We need the front end of a 200 W servo motor, 40,000 a year, which bolts it to a machine and carries its front bearing in coolant spray, to IP65 with the shaft's gap left out. Measured rearward from the mounting face, it has a 60 mm square face with a 50 h7 pilot standing 3 forward and four M4 screws on a 70 circle; a 32 × 10 bearing from 0.5 to 10.5, with a spring washer in 1.4 of room ahead of it; a 12 mm shaft through the middle; and at 20 the frame, whose 54.39 spigot reaches 4.5 in and squeezes a 52 × 1 O-ring to 0.8. Four M3 cap screws on a 27 × 53 rectangle pass through from the front without standing above the face, the bearing brings 340 N sideways and 100 N forward, and live coil ends reach forward to 10.6, with their insulators to 9.7, out to radius 25.

One piece has to tie pilot, bearing and frame to a common axis, with a hollow for the coil ends. Die-cast A380 gives that shape at 40,000 a year; only the fits, the shaft's hole and the joint faces are turned. The bearing seat (32.01) and the frame's recess (54.4 H7) are cut in one chucking on the finished pilot, so they run true to it.

The flange is 7 thick. The bearing's boss has a 3 mm wall and stops at 9, clear of the coils. Six ribs up to 8.5 join it to the outer wall and carry the 340 N outward, below the insulators at 9.7. The recess is 5.3 deep: 4.5 for the spigot and 0.8 for the O-ring.

The screw heads are 3 high and sit in notches 3.8 deep, open to the flange's edge but clear of the pilot. The shaft's hole is 12.6, a gap of 0.3 a side. It has no seal, and behind it is only the bearing's own, so the machine must keep the spray off the shaft. Outer walls have 1 degree of draft and cores 2.

The model, in CadQuery:

```python
"""Front bracket."""

import math
import cadquery as cq


def sin(degrees):
    return math.sin(math.radians(degrees))


def cos(degrees):
    return math.cos(math.radians(degrees))


def tan(degrees):
    return math.tan(math.radians(degrees))


def polar(radius, degrees):
    return radius * cos(degrees), radius * sin(degrees)


FLANGE, FLANGE_T, FLANGE_CORNER_D = 60, 7, 80
PILOT_D, PILOT_H = 49.99, 3
MOUNT_PCD, MOUNT_HOLE = 70, 4.5
MOUNT_AT = [polar(MOUNT_PCD / 2, 45 + 90 * k) for k in range(4)]
FRAME_Z = 20
BODY_R = 29.5
TIE_X, TIE_Y = 13.5, 26.5
TIE_AT = [(sx * TIE_X, sy * TIE_Y) for sy in (1, -1) for sx in (1, -1)]
DRAFT = 1
CORE_DRAFT = 2
CAST_R = 0.8
SMALL_R = 0.5
RIDGE_Y = FLANGE / 2 - FRAME_Z * tan(DRAFT)
RIDGE_R, RIDGE_INNER_X, FLANK_ANGLE = RIDGE_Y - TIE_Y, 10.3, 30
CREASE_R, VALLEY_R, ROOT_R = 5, 1, 1.5
NOTCH_W, NOTCH_DEPTH = 6.6, 3.8
STOCK, LEAD_IN = 0.5, 0.3  # machining stock on the casting, and the chamfer of pilot, recess and shaft's hole
M3_CLEAR = 3.4
FRONT_BEARING, FRONT_BEARING_Z = (12, 32, 10, 18.4), 0.5  # 6201-2RS
WAVE_H = 1.4
FRONT_SEAT_D, FRONT_SEAT_Z = FRONT_BEARING[1] + 0.01, FRONT_BEARING_Z - WAVE_H
FRONT_BOSS_R, FRONT_BOSS_Z, FRONT_WEB_Z = 19, 9, 3
RIB_T, RIB_Z, RIB_COUNT = 2.5, 8.5, 6
SHAFT_HOLE, PILOT_BORE_R, NOSE_R, NOSE_H = 12.6, 22, 18, 2.8
SHEETS = 60
SHEET_T = 0.5
STACK = SHEETS * SHEET_T
STACK_MID = 31.5
STACK_FRONT = STACK_MID - STACK / 2
RECESS_D = 54.4
STACK_STOP_T = 1
FRONT_SPIGOT_H = FRAME_Z - STACK_FRONT + STACK_STOP_T
ORING_ROOM = 0.8
CAVITY_R = 25.85
SHAFT_CHAMFER = 0.5


def rounded(face, radius, chosen):
    """The flat face with its chosen corners filleted."""
    return face.fillet2D(radius, [v for v in face.Vertices() if chosen(v)])


def revolved(points, rounds=None):
    """A profile of (radius, z) points, revolved about z. rounds gives fillet radii by the point's index."""
    profile = cq.Face.makeFromWires(cq.Workplane("XZ").polyline(points).close().val())
    for index, radius in (rounds or {}).items():
        x, z = points[index]
        profile = rounded(profile, radius, lambda v: abs(v.X - x) + abs(v.Z - z) < 0.001)
    return cq.Workplane("XZ").add(profile.outerWire()).toPending().revolve(360, (0, 0, 0), (0, 1, 0))


def body_outline(grow=0.0, z=0.0):
    """The body's section, larger by grow all round."""
    top, r = RIDGE_Y + grow, BODY_R + grow
    flank = TIE_X * cos(FLANK_ANGLE) + TIE_Y * sin(FLANK_ANGLE) + RIDGE_R + grow
    inner_x = RIDGE_INNER_X - grow * tan(45 - FLANK_ANGLE / 2)
    inner_flank = inner_x * cos(FLANK_ANGLE) - top * sin(FLANK_ANGLE)
    # corners of one quarter: crease, ridge's outer and inner corner, valley
    x1, y1 = polar(r, FLANK_ANGLE + math.degrees(math.acos(flank / r)))
    x2, y2 = (flank - top * sin(FLANK_ANGLE)) / cos(FLANK_ANGLE), top
    x3, y3 = inner_x, top
    x4, y4 = polar(r, math.degrees(math.acos(inner_flank / r)) - FLANK_ANGLE)
    wire = (
        cq.Workplane("XY", origin=(0, 0, z))
        .moveTo(x1, -y1).threePointArc((r, 0), (x1, y1))
        .lineTo(x2, y2).lineTo(x3, y3).lineTo(x4, y4)
        .threePointArc((0, r), (-x4, y4))
        .lineTo(-x3, y3).lineTo(-x2, y2).lineTo(-x1, y1)
        .threePointArc((-r, 0), (-x1, -y1))
        .lineTo(-x2, -y2).lineTo(-x3, -y3).lineTo(-x4, -y4)
        .threePointArc((0, -r), (x4, -y4))
        .lineTo(x3, -y3).lineTo(x2, -y2).close()
        .val()
    )
    outline = cq.Face.makeFromWires(wire)
    radii = (CREASE_R - grow, max(RIDGE_R + grow, VALLEY_R), VALLEY_R + grow, VALLEY_R - grow)
    for x, radius in zip((x1, x2, x3, x4), radii):
        outline = rounded(outline, radius, lambda v: abs(abs(v.X) - x) < 0.001)
    return outline.outerWire()


def flange_outline(grow=0.0, z=0.0):
    h, r = FLANGE / 2 + grow, FLANGE_CORNER_D / 2 + grow
    c = math.sqrt(r**2 - h**2)
    wire = (
        cq.Workplane("XY", origin=(0, 0, z))
        .moveTo(h, -c).lineTo(h, c).threePointArc(polar(r, 45), (c, h))
        .lineTo(-c, h).threePointArc(polar(r, 135), (-h, c))
        .lineTo(-h, -c).threePointArc(polar(r, 225), (-c, -h))
        .lineTo(c, -h).threePointArc(polar(r, 315), (h, -c))
        .close()
        .val()
    )
    return rounded(cq.Face.makeFromWires(wire), ROOT_R + grow, lambda v: True).outerWire()


def drafted(outline, grow, z, height):
    """A casting's outer form: the outline raised from z by height, leaning inward by the draft."""
    ends = [outline(grow, z), outline(grow - height * tan(DRAFT), z + height)]
    return cq.Workplane(obj=cq.Solid.makeLoft(ends, True))


def recess_section(face, way, spigot):
    """The recess for a spigot of the frame and its O-ring, cut from z = face along way."""
    points = [(RECESS_D / 2 + LEAD_IN, 0), (RECESS_D / 2, LEAD_IN), (RECESS_D / 2, spigot + ORING_ROOM), (CAVITY_R - 1, spigot + ORING_ROOM)]
    return [(r, face + way * depth) for r, depth in points]


def tie_notches():
    """The four notches in which the tie screws' heads lie below the mounting face."""
    return (
        cq.Workplane("XY", origin=(0, 0, -STOCK))
        .pushPoints([(x, y + math.copysign(NOTCH_W / 2, y)) for x, y in TIE_AT])
        .slot2D(2 * NOTCH_W + 0.3, NOTCH_W + 0.3, 90)
        .extrude(NOTCH_DEPTH + STOCK, taper=CORE_DRAFT)
        .edges(">Z")
        .fillet(SMALL_R)
    )


def meets_rib(edge):
    """Whether an edge of the room is one where a rib runs into the walls or the floor."""
    z = edge.Center().z
    return z < RIB_Z + 0.01 and (edge.geomType() == "CIRCLE") == (z > RIB_Z - 0.01)


def front_casting():
    core = lambda z: z * tan(CORE_DRAFT)
    top, floor = FRAME_Z + STOCK, FRONT_SEAT_Z + STOCK
    recess_r, recess_z = RECESS_D / 2 - STOCK + 0.1, top - FRONT_SPIGOT_H - ORING_ROOM
    root = BODY_R + (FRAME_Z - FLANGE_T - 2 * ROOT_R) * tan(DRAFT)
    flange = drafted(flange_outline, STOCK * tan(DRAFT), -STOCK, FLANGE_T + STOCK)
    body = drafted(body_outline, (FRAME_Z - FLANGE_T) * tan(DRAFT), FLANGE_T, top - FLANGE_T)
    # blend from the round body into the flange
    blend = (
        cq.Workplane("XZ")
        .moveTo(root, FLANGE_T + ROOT_R)
        .lineTo(root, FLANGE_T)
        .lineTo(root + ROOT_R, FLANGE_T)
        .radiusArc((root, FLANGE_T + ROOT_R), ROOT_R * 1.1)
        .close()
        .revolve(360, (0, 0, 0), (0, 1, 0))
        .intersect(drafted(flange_outline, -FLANGE_T * tan(DRAFT), FLANGE_T, 2 * ROOT_R))
    )
    # pilot ring and nose
    pilot_r, pilot_z = PILOT_D / 2 + STOCK, -PILOT_H - STOCK
    pilot = revolved(
        [(0, 0), (pilot_r + 1.5, 0), (pilot_r + 1.5, -STOCK), (pilot_r + core(PILOT_H), -STOCK), (pilot_r, pilot_z), (PILOT_BORE_R, pilot_z),
         (PILOT_BORE_R - LEAD_IN, -STOCK), (NOSE_R + 1, -STOCK), (NOSE_R, -NOSE_H), (0, -NOSE_H)],
        {3: CAST_R, 6: CAST_R, 7: CAST_R},
    )
    # room for the end turns, ribbed, and the cored bearing seat
    ribs = (
        cq.Workplane("XY", origin=(0, 0, FRONT_WEB_Z - 1))
        .polarArray((FRONT_BOSS_R + CAVITY_R) / 2, 0, 360, RIB_COUNT)
        .rect(CAVITY_R - FRONT_BOSS_R + 2, RIB_T + 0.5)
        .extrude(RIB_Z - FRONT_WEB_Z + 1, taper=CORE_DRAFT)
    )
    room = revolved(
        [(0, top), (0, FRONT_BOSS_Z), (FRONT_BOSS_R, FRONT_BOSS_Z), (FRONT_BOSS_R + core(FRONT_BOSS_Z - FRONT_WEB_Z), FRONT_WEB_Z),
         (CAVITY_R - core(top - FRONT_WEB_Z), FRONT_WEB_Z), (CAVITY_R - core(top - recess_z), recess_z),
         (recess_r - core(top - recess_z), recess_z), (recess_r, top)],
        {3: 1, 4: 1, 6: SMALL_R},
    )
    room = room.cut(ribs).edges().filter(meets_rib).fillet(SMALL_R)
    seat_r, hole_r = FRONT_SEAT_D / 2 - STOCK + 0.2, SHAFT_HOLE / 2 - STOCK + 0.2
    seat = revolved(
        [(0, FRONT_BOSS_Z), (seat_r, FRONT_BOSS_Z), (seat_r - core(FRONT_BOSS_Z - floor), floor), (hole_r, floor),
         (hole_r - LEAD_IN, -NOSE_H), (0, -NOSE_H)],
        {2: CAST_R},
    )
    return flange.union(body).union(blend).union(pilot).cut(room).cut(seat).cut(tie_notches())


PILOT_CUT = [(PILOT_D / 2 - LEAD_IN, -PILOT_H), (PILOT_D / 2, LEAD_IN - PILOT_H), (PILOT_D / 2, 0), (FLANGE_CORNER_D / 2 + 1, 0)]
FRONT_SEAT_CUT = [(FRONT_SEAT_D / 2 + SHAFT_CHAMFER, FRONT_BOSS_Z), (FRONT_SEAT_D / 2, FRONT_BOSS_Z - SHAFT_CHAMFER), (FRONT_SEAT_D / 2, FRONT_SEAT_Z),
                  (SHAFT_HOLE / 2 + LEAD_IN, FRONT_SEAT_Z), (SHAFT_HOLE / 2, FRONT_SEAT_Z - LEAD_IN), (SHAFT_HOLE / 2, -PILOT_H)]

frame_face = cq.Workplane("XY", origin=(0, 0, FRAME_Z))
recess = recess_section(FRAME_Z, -1, FRONT_SPIGOT_H)

bracket = (
    front_casting()
    .cut(revolved([(0, -PILOT_H), *PILOT_CUT, (PILOT_CUT[-1][0], -2 * PILOT_H), (0, -2 * PILOT_H)]))
    .cut(frame_face.circle(FLANGE).extrude(2 * STOCK))
    .cut(revolved([(0, FRAME_Z), *recess, (0, recess[-1][1])]))
    .cut(revolved([(0, FRONT_BOSS_Z), *FRONT_SEAT_CUT, (0, -PILOT_H)]))
    .copyWorkplane(cq.Workplane("XY", origin=(0, 0, FRAME_Z)))
    .pushPoints(MOUNT_AT)
    .hole(MOUNT_HOLE)
    .pushPoints(TIE_AT)
    .hole(M3_CLEAR)
)

result = bracket
```
